In a pool cleaner the drive shafts are lowered into the chassis together with the motor block, so each side wall has an open slot. Design the part that then fills the slot from outside and carries the pinion.

Datum: shaft axis, and y from the machine's middle. The wall lies between y = 143.1 and 147. It has a 22 mm hole on the axis, and a slot 13 mm wide from there up to the wall's top edge, 38.5 mm above. A top shell then closes the edge. The pinion's hub is 17 mm across at y = 152.5, where its toothed face begins, and tapers to 16.8 at 139.5. A cam of 12.5 mm radius turns inside, up to y = 139.

At 1.8 N m and 110 rpm the teeth push the hub sideways with 137 N, nearly twice that at peak. They are 8 mm wide, and the shaft's inner end is held by the gear motor, whose face lies at y = 110. The hub runs in pool water, without grease. It is acetal. 40,000 a year.

An acetal hub in water wants a different plastic to run on. HDPE is cheap, slippery and doesn't take up water. The load is light: the middle of the teeth lies 46.5 mm out from the gear motor and that of the bush 37 mm, so 137 N on the teeth puts about 172 N on the bush. On about 17 x 10 mm that is 1 MPa, at 0.1 m/s.

The bush is a 22 mm plug that enters the wall's hole, with a 27 mm flange, 2 mm thick, against the outside. Its bore is 17.3 mm, which gives 0.3 mm of play, and tapers with the hub.

A tongue 12.8 mm wide and 3 mm thick rises from the plug and fills the slot up to 0.2 mm below the wall's edge. It keeps dirt out and stops the bush from turning.

Outward, the bush ends 0.3 mm short of the pinion's teeth, so the pinion itself keeps it in place and no screw is needed. It parts at the flange in a plain two-plate mould.

CAD program (FreeCAD, mm):

```python
"""Shaft bush. Z runs along the shaft's axis and is the brief's y, from the machine's middle; Y is up."""

import math
import FreeCAD as App
import Part
from FreeCAD import Vector

DRAFT = 0.6
PLAY = 0.3
GEAR_IN = 152.5
DRIVE_Z = 53.5
SHAFT_D = 12
JOURNAL_D, BUSH_D, SLOT_W = 17, 22, SHAFT_D + 1
SIDE_Y = 147
DECK_Z = 92


def tan(angle):
    return math.tan(math.radians(angle))


def rect(x0, x1, y0, y1, z):
    return Part.makePolygon([Vector(x0, y0, z), Vector(x1, y0, z), Vector(x1, y1, z), Vector(x0, y1, z), Vector(x0, y0, z)])


def peg(d, z0, z1, draft=DRAFT):
    """A round post or hole that is d across at z0 and narrows toward z1."""
    r, h = d / 2, abs(z1 - z0)
    return Part.makeCone(r, r - h * tan(draft), h, Vector(0, 0, z0), Vector(0, 0, z1 - z0))


def slab(x0, x1, y0, y1, z0, z1, draft=DRAFT):
    """A block of that outline at z0, which narrows toward z1."""
    e = abs(z1 - z0) * tan(draft)
    return Part.makeLoft([rect(x0, x1, y0, y1, z0), rect(x0 + e, x1 - e, y0 + e, y1 - e, z1)], True, True)


bush = peg(BUSH_D - 0.1, SIDE_Y, SIDE_Y - 5)
bush = bush.fuse(slab(-SLOT_W / 2 + 0.1, SLOT_W / 2 - 0.1, 0, DECK_Z - DRIVE_Z - 0.2, SIDE_Y, SIDE_Y - 3))  # tongue that shuts the slot and keys the bush
bush = bush.fuse(peg(BUSH_D + 5, SIDE_Y, SIDE_Y + 2))
bush = bush.fuse(peg(BUSH_D, SIDE_Y + 2, GEAR_IN - 0.3))
bush = bush.cut(peg(JOURNAL_D + PLAY, GEAR_IN, SIDE_Y - 6, 0.5))

result = bush.removeSplitter()
Part.show(result)
```
